We need the small shaft that carries the code disc in a servo motor's encoder.

Positions are from the encoder's mounting face, rearward positive. Two bearings with 8 mm bores sit from 3 to 8 and from 8.9 to 13.9; they are slid on and bonded, and an 0.8 mm circlip holds the front one. A plastic coupling at the front grips a tongue 4.5 mm wide and 3.5 mm high, whose tip is at -2. The glass disc, 39 mm across, 1 mm thick, with an 8 mm bore, lies with its lower face at 18. It is nudged under a microscope until its track runs true within 0.003 mm, then glued. The housing round the shaft ends at 15.4, with a 13 mm hole.

Loads are slight, at up to 4,000 rpm and above 100 °C. No rust may reach the optics. We build 20,000 encoders a year.

Everything on this shaft is round except the tongue, so it is turned from bar and the tongue milled. Stainless 303 cuts cleanly and doesn't rust beside the glass.

The journal is 7.975 mm, so the bearings slide on with room for adhesive and no pressing force passes through their balls. A 10 mm collar stops the rear bearing at 13.9; a groove 7.6 mm across takes the circlip in front of the other.

The disc rests on a hub 15 mm across and 2 mm thick. Its face is turned with the shaft held on the journal, so the disc runs flat. The hub starts at 16, which clears the housing by 0.6 mm. The pilot above it is only 7.6 mm for the disc's 8 mm bore: 0.2 mm all round to move the disc until the track runs true. The pilot ends 1 mm above the glass.

The part in CadQuery (millimetres):

```python
"""Encoder shaft."""

import cadquery as cq

FRONT_L = 26
REAR_L = 45
LEAD_IN = 0.5
ENCODER_BEARING = (8, 16, 5)
ENCODER_GROOVE = (7.6, 0.9)
ENCODER_WAVE = (15.6, 12.8, 0.2, 0.9)
BOND_GAP = 0.025
SHEET_T, SHEETS = 0.5, 90
STACK = SHEETS * SHEET_T
COLLAR_D = 28
HOLDER_T = 4
HOLDER_SEAT_Z = -3
ENCODER_BEARING_Z = 3
ENCODER_SEAT_END = ENCODER_BEARING_Z + 2 * ENCODER_BEARING[2] + ENCODER_WAVE[3]
ENCODER_COLLAR_D, DISC_HUB_D, DISC_HUB_T, DISC_Z = 10, 15, 2, 18
DISC_BORE = 8
DISC_T = 1
DISC_FLOAT = 0.2
TONGUE_W, TONGUE_H = 4.5, 3.5
SLIDER_D = 14
SLIDER_L = 7
SLIDER_FLOAT = 0.5
REAR_Z = FRONT_L + STACK
END_Z = REAR_Z + REAR_L
ENCODER_Z = END_Z + HOLDER_T
SLIDER_Z = END_Z + HOLDER_SEAT_Z + LEAD_IN + SLIDER_FLOAT
ENCODER_NOSE = SLIDER_Z + SLIDER_L + SLIDER_FLOAT - TONGUE_H - ENCODER_Z


def section(profile):
    """A half section through (diameter, z), to revolve about z."""
    return cq.Workplane("XZ").polyline([(d / 2, z) for d, z in profile]).close()


def groove(d, z, width):
    return section([(d, z), (COLLAR_D + 2, z), (COLLAR_D + 2, z + width), (d, z + width)])


ENCODER_JOURNAL, DISC_PILOT, ENCODER_TAIL = ENCODER_BEARING[0] - BOND_GAP, DISC_BORE - 2 * DISC_FLOAT, DISC_Z + DISC_T + 1
ENCODER_SHAFT_FRONT = [(ENCODER_JOURNAL - 0.6, ENCODER_NOSE), (ENCODER_JOURNAL, ENCODER_NOSE + 0.3), (ENCODER_JOURNAL, ENCODER_SEAT_END),
                       (ENCODER_COLLAR_D, ENCODER_SEAT_END), (ENCODER_COLLAR_D, DISC_Z - DISC_HUB_T), (DISC_HUB_D, DISC_Z - DISC_HUB_T), (DISC_HUB_D, DISC_Z)]
ENCODER_SHAFT_REAR = [(DISC_PILOT, DISC_Z), (DISC_PILOT, ENCODER_TAIL - 0.3), (DISC_PILOT - 0.6, ENCODER_TAIL)]
ENCODER_CLIP = (ENCODER_GROOVE[0], ENCODER_BEARING_Z - ENCODER_GROOVE[1], ENCODER_GROOVE[1])

shaft = section([(0, ENCODER_NOSE), *ENCODER_SHAFT_FRONT, *ENCODER_SHAFT_REAR, (0, ENCODER_TAIL)]).revolve(360, (0, 0, 0), (0, 1, 0))
shaft = shaft.cut(groove(*ENCODER_CLIP).revolve(360, (0, 0, 0), (0, 1, 0)))

tongue_sides = (
    cq.Workplane("XY", origin=(0, 0, ENCODER_NOSE))
    .pushPoints([(side * (TONGUE_W + SLIDER_D) / 2, 0) for side in (-1, 1)])
    .box(SLIDER_D, SLIDER_D, TONGUE_H, centered=(True, True, False))
)

result = shaft.cut(tongue_sides)
```
